This part carries a 14 h6 cutter shank, 45 mm long with a flat 8 mm wide and 1.3 mm deep at its middle, in an HSK-A63 spindle (ISO 12164-1) and its tool changer; 1,500 are needed a year. Measured forward from the spindle's face, the mouth for the shank is at 80 mm, an M12 × 16 lock screw presses on it radially at 57.5 mm with its tip 5.7 mm from the axis, and an M18 × 1 coolant nut, 11.5 mm long, seats at 22 mm; a 10 mm data chip sits in the rim at 7 mm. The spindle's jaws pull with 18 kN on a 30° shoulder 18.13 mm behind the face, the screw presses with 8.3 kN, and the cutter adds 35 N m and 2.5 kN sideways at the mouth. It runs wet at 20,000 rpm, balanced to G2.5 with screw and shank fitted, weighs under 1.3 kg, and its front 45 mm must pass a 50 mm circle.

The taper needs a hard, exact surface, yet its wall is only about 3.5 mm thick beside the jaws' shoulder. I use 20MnCr5, carburised 0.8 mm deep, so that a tough core remains under the skin. The draw-in force stretches that wall at 18,000 N ÷ 472 mm² = 38 MPa.

The body is turned from bar, since 1,500 a year will not pay for forging dies. Slots, flats and holes follow on the mill. Taper, face and bore are ground after hardening, so each ends in a relief for the wheel.

The nose is 44 mm across, well inside the 50 mm circle. The screw's outer end lies 5.7 + 16 = 21.7 mm from the axis, so only its edge sweeps 0.3 mm outside the nose. Two flats, 40 mm apart, give the screw hole a square start without upsetting the balance. The bore is 48 mm deep, 3 mm more than the shank.

Unequal slots and the chip pocket leave one side light. Three 6.8 mm blind holes in two planes offset that, and each body is then trimmed on the balancer.

The part in CadQuery (millimetres):

```python
"""Body."""

import cadquery as cq
from math import cos, hypot, radians, sin, tan

SHANK_L = 32
TAPER = 9.98
TAPER_D = 48.01
TAPER_Z = -6.3
SHANK_ROUND = 1.2
RELIEF_D, RELIEF_L, RELIEF_R = 47.8, 2.5, 0.6  # wheel run-out at the face
CAVITY_D, CAVITY_Z, CAVITY_R = 34, 10, 1.5
UNDERCUT_D, UNDERCUT_Z, UNDERCUT_R = 40, -3, 8  # room for the spindle's jaws
SHOULDER_Z, SHOULDER_ANGLE, SHOULDER_R = -18.13, 30, 1.2  # the jaws pull here
DRIVE_W, DRIVE_X, DRIVE_FLARE, DRIVE_R, DRIVE_LEAD = 12.54, 20.75, 2.9, 1.5, 1
DRIVE_DEPTH = {1: 6, -1: 10}  # by side of x
ACCESS_D, ACCESS_Z = 7.5, -9
FLANGE_D, FLANGE_L = 63, 26
GROOVE_Z, GROOVE_D, GROOVE_W, FLANK_D, FLANK_ANGLE, FLANK_EDGE = 18, 55, 3.75, 57.8, 30, 0.15
SLOT_W = {1: 16, -1: 18}  # magazine slots, by side of x
SLOT_X, SLOT_Z, FLOOR_R = 26.5, 5, 0.8
NOTCH_XY, NOTCH_R, NOTCH_ANGLE, NOTCH_EDGE, NOTCH_FLANK_EDGE = 20, 6, 45, 0.8, 0.6
CHIP_D, CHIP_Z, CHIP_Y = 10, 7, 26.3  # DIN 69873 data chip pocket
EDGE, MOUTH, ROOT_R = 0.4, 0.5, 0.5  # chamfers on edges and bores; radius in grooves
GAUGE_L, NOSE_D, FACE_D, CONE_L, NOSE_ROUND, NOSE_FILLET = 80, 44, 31, 6, 2, 3
FLAT_Y, FLAT_Z = 20, 31.5  # the flat at +Y balances the one at the screw, at -Y
BORE_D = 14
BORE_L, BORE_RELIEF_D, BORE_RELIEF_L = 48, 14.6, 2.5
CUTTER_L = 45
SCREW_Z = GAUGE_L - CUTTER_L / 2  # over the flat; the shank covers the hole and keeps the coolant from it
SCREW_D = 12
SCREW_SINK_D = 12.4
BALANCE_D, BALANCE_Z, BALANCE_SPREAD, BALANCE_POINT = 6.8, 8, 19, 2
BALANCE_HOLES = [(NOTCH_ANGLE - BALANCE_SPREAD, FLANGE_D / 2, BALANCE_Z, 8.7),
                 (NOTCH_ANGLE + BALANCE_SPREAD, FLANGE_D / 2, BALANCE_Z, 5.1),
                 (186, NOSE_D / 2, 66, 5)]
PORT_D = 18
PORT_Z = 22
PORT_RELIEF_D = 18.4
PORT_RELIEF_L = 2
PASSAGE_D = 8
RIM = FLANGE_D / 2
NOSE = NOSE_D / 2
BORE_FLOOR = GAUGE_L - BORE_L
BORE_END = BORE_FLOOR + BORE_RELIEF_L + (BORE_RELIEF_D - BORE_D) / 2
THREAD_END = PORT_Z - PORT_RELIEF_L - (PORT_RELIEF_D - PORT_D) / 2
SHOULDER_L = (UNDERCUT_D - CAVITY_D) / 2 * tan(radians(SHOULDER_ANGLE))


def taper_r(z):
    return (TAPER_D + (z - TAPER_Z) / TAPER) / 2


def flank_z(r, side):
    """The gripper groove's front (1) or rear (-1) flank at radius r."""
    return GROOVE_Z + side * (GROOVE_W / 2 + (r - FLANK_D / 2) * tan(radians(FLANK_ANGLE)))


def flank_edge(side):
    """Two points of the narrow chamfer between that flank and the rim: on the flank, and outside the rim."""
    r, z = RIM - FLANK_EDGE, flank_z(RIM - FLANK_EDGE, side)
    return [(r, z), (r + tan(radians(FLANK_ANGLE)), z + side)]


def outline(*corners):
    """A closed sketch through the corners; a third number rounds that corner."""
    points = [cq.Vector(c[0], c[1], 0) for c in corners]
    sketch = cq.Sketch().face(cq.Wire.makePolygon(points, close=True))
    for x, y, radius in (c for c in corners if len(c) == 3):
        corner = cq.selectors.NearestToPointSelector((x, y, 0))
        sketch = sketch.vertices(corner).fillet(radius).reset()
    return sketch


def turned(sketch):
    """The sketch of a half section, revolved about the body's axis."""
    return cq.Workplane("XZ").placeSketch(sketch).revolve(360, (0, 0, 0), (0, 1, 0))


def radial_hole(angle, r, z, diameter, sink_d, depth, point=0):
    """A countersunk hole towards the axis, open outwards, with a drill point if wanted."""
    return (
        cq.Workplane("XY", origin=(r, 0, z))
        .polyline([(-depth - point, 0), (-depth, diameter / 2), ((diameter - sink_d) / 2, diameter / 2),
                   (0, sink_d / 2), (depth, sink_d / 2), (depth, 0)])
        .close()
        .revolve(360, (0, 0, 0), (1, 0, 0))
        .rotate((0, 0, 0), (0, 0, 1), angle)
    )


def notch_flank(side):
    """Where the notch's corner meets a flank of the groove: x runs up the flank, z into the groove."""
    r = hypot(NOTCH_XY, NOTCH_XY)
    ux, uy = cos(radians(NOTCH_ANGLE)), sin(radians(NOTCH_ANGLE))
    c, s = cos(radians(FLANK_ANGLE)), sin(radians(FLANK_ANGLE))
    return cq.Plane(origin=(r * ux, r * uy, flank_z(r, side)),
                    xDir=(c * ux, c * uy, side * s),
                    normal=(s * ux, s * uy, -side * c))


def drive_slot(side, wider=0):
    """A drive slot seen from the rear, flared to clear the root of the spindle's key."""
    x, y, flare = side * (DRIVE_X - wider), DRIVE_W / 2 + wider, DRIVE_FLARE - wider
    return outline((0, y), (x, y, flare), (x, RIM), (side * RIM, RIM),
                   (side * RIM, -RIM), (x, -RIM), (x, -y, flare), (0, -y))


def is_slot_edge(edge):
    """Whether an edge runs along the rim or the front face, clear of the gripper groove."""
    return abs(edge.Center().z - GROOVE_Z) > GROOVE_W - EDGE and all(
        p.z > FLANGE_L - EDGE - 0.01 or hypot(p.x, p.y) > RIM - 0.01
        for p in (edge.startPoint(), edge.endPoint()))


# Taper, flange with gripper groove, and nose
rear, front = GROOVE_Z - GROOVE_W / 2, GROOVE_Z + GROOVE_W / 2
body = turned(outline(
    (0, -SHANK_L), (taper_r(-SHANK_L), -SHANK_L, SHANK_ROUND), (taper_r(-RELIEF_L), -RELIEF_L),
    (RELIEF_D / 2, -RELIEF_L / 2), (RELIEF_D / 2, 0, RELIEF_R), (RIM - EDGE, 0), (RIM, EDGE),
    (RIM, flank_z(RIM, -1)), (FLANK_D / 2, rear), (GROOVE_D / 2, rear, ROOT_R),
    (GROOVE_D / 2, front, ROOT_R), (FLANK_D / 2, front), (RIM, flank_z(RIM, 1)),
    (RIM, FLANGE_L - EDGE), (RIM - EDGE, FLANGE_L), (NOSE, FLANGE_L, NOSE_FILLET),
    (NOSE, GAUGE_L - CONE_L, NOSE_ROUND), (FACE_D / 2, GAUGE_L), (0, GAUGE_L)))

# Clamping cavity, coolant port, passage and tool bore, with their reliefs
body = body.cut(turned(outline(
    (0, -SHANK_L), (CAVITY_D / 2 + MOUTH, -SHANK_L), (CAVITY_D / 2, MOUTH - SHANK_L),
    (CAVITY_D / 2, SHOULDER_Z - SHOULDER_L / 2), (UNDERCUT_D / 2, SHOULDER_Z + SHOULDER_L / 2, SHOULDER_R),
    (UNDERCUT_D / 2, UNDERCUT_Z, UNDERCUT_R), (CAVITY_D / 2, 0), (CAVITY_D / 2, CAVITY_Z, CAVITY_R),
    (PORT_D / 2, CAVITY_Z), (PORT_D / 2, THREAD_END), (PORT_RELIEF_D / 2, PORT_Z - PORT_RELIEF_L),
    (PORT_RELIEF_D / 2, PORT_Z, ROOT_R), (PASSAGE_D / 2, PORT_Z), (PASSAGE_D / 2, BORE_FLOOR),
    (BORE_RELIEF_D / 2, BORE_FLOOR, ROOT_R), (BORE_RELIEF_D / 2, BORE_FLOOR + BORE_RELIEF_L),
    (BORE_D / 2, BORE_END), (BORE_D / 2, GAUGE_L - MOUTH), (BORE_D / 2 + MOUTH, GAUGE_L), (0, GAUGE_L))))

# Magazine slots, chamfered along the rim, the front face and the groove's flanks
for side, width in SLOT_W.items():
    slot = (
        cq.Workplane("YZ", origin=(side * SLOT_X, 0, FLANGE_L))
        .slot2D(2 * (FLANGE_L - SLOT_Z), width, 90)
        .extrude(side * width)
        .faces("<X" if side > 0 else ">X").edges().fillet(FLOOR_R)
    )
    around_slot = cq.selectors.BoxSelector(
        (side * (SLOT_X - 0.1), -width / 2 - 0.1, SLOT_Z),
        (side * (RIM + 1), width / 2 + 0.1, FLANGE_L + 1))
    body = body.cut(slot).edges(around_slot).filter(is_slot_edge).chamfer(EDGE)
    vee = [(side * x, flank_z(hypot(x, width / 2), flank) + flank * MOUTH)
           for x, flank in ((SLOT_X + 1, 1), (RIM, 1), (RIM, -1), (SLOT_X + 1, -1))]
    bevel = (
        cq.Workplane("XZ", origin=(0, -width / 2, 0))
        .polyline(vee).close()
        .extrude(MOUTH, taper=45)
    )
    body = body.cut(bevel).cut(bevel.mirror("XZ"))

# Drive slots with their lead-ins
for side, depth in DRIVE_DEPTH.items():
    drive = (
        cq.Workplane("XY", origin=(0, 0, -SHANK_L))
        .placeSketch(drive_slot(side))
        .extrude(depth)
        .faces(">Z").edges().fillet(DRIVE_R)
    )
    lead_in = (
        cq.Workplane("XY", origin=(0, 0, -SHANK_L))
        .placeSketch(drive_slot(side, DRIVE_LEAD),
                     drive_slot(side).moved(cq.Location(cq.Vector(0, 0, DRIVE_LEAD))))
        .loft(ruled=True)
    )
    body = body.cut(drive.union(lead_in))

# Index notch, chamfered on the front face and on the groove's flanks
notch = (
    cq.Workplane("YZ", origin=(NOTCH_XY, NOTCH_XY + NOTCH_R, FLANGE_L))
    .slot2D(2 * (FLANGE_L - SLOT_Z), 2 * NOTCH_R, 90)
    .extrude(NOTCH_R)
    .faces("<X").edges().fillet(FLOOR_R)
)
notch_front = cq.selectors.BoxSelector(
    (NOTCH_XY - 0.1, NOTCH_XY - 0.1, FLANGE_L - 0.1), (RIM, RIM, FLANGE_L + 0.1))
body = body.cut(notch).edges(notch_front).chamfer(NOTCH_EDGE)
spread = NOTCH_R * cos(radians(FLANK_ANGLE))
for side in (1, -1):
    body = body.cut(
        cq.Workplane(notch_flank(side))
        .workplane(offset=-NOTCH_FLANK_EDGE)
        .placeSketch(outline((0, 0, FLOOR_R), (NOTCH_R, -spread), (NOTCH_R, spread)))
        .extrude(NOTCH_FLANK_EDGE, taper=-45)
    )

# Edges of the gripper groove
body = body.cut(turned(outline(*flank_edge(-1), *reversed(flank_edge(1)))))

# Flats along the nose
flat = (
    cq.Workplane("XY")
    .box(2 * NOSE, NOSE, GAUGE_L, centered=(True, False, False))
    .edges("|X").fillet(FLOOR_R)
)
for y in (FLAT_Y, -FLAT_Y - NOSE):
    body = body.cut(flat.translate((0, y, FLAT_Z)))

# Access holes, balancing holes, chip pocket and M12 thread
for angle in (0, 180):
    body = body.cut(radial_hole(angle, taper_r(ACCESS_Z), ACCESS_Z, ACCESS_D, ACCESS_D + 2 * MOUTH, ACCESS_D))
for angle, r, z, depth in BALANCE_HOLES:
    body = body.cut(radial_hole(angle, r, z, BALANCE_D, BALANCE_D + 2 * EDGE, depth, BALANCE_POINT))
body = body.cut(radial_hole(-90, RIM, CHIP_Z, CHIP_D, CHIP_D + 2 * MOUTH, RIM - CHIP_Y))
chip_point = CHIP_D / 2 + MOUTH - (RIM - CHIP_Y)  # the countersink's tip reaches below the pocket's floor
body = body.cut(cq.Workplane(obj=cq.Solid.makeCone(
    chip_point, 0, chip_point, pnt=cq.Vector(0, -CHIP_Y, CHIP_Z), dir=cq.Vector(0, 1, 0))))
body = body.cut(radial_hole(-90, FLAT_Y, SCREW_Z, SCREW_D, SCREW_SINK_D, FLAT_Y))

result = body
```
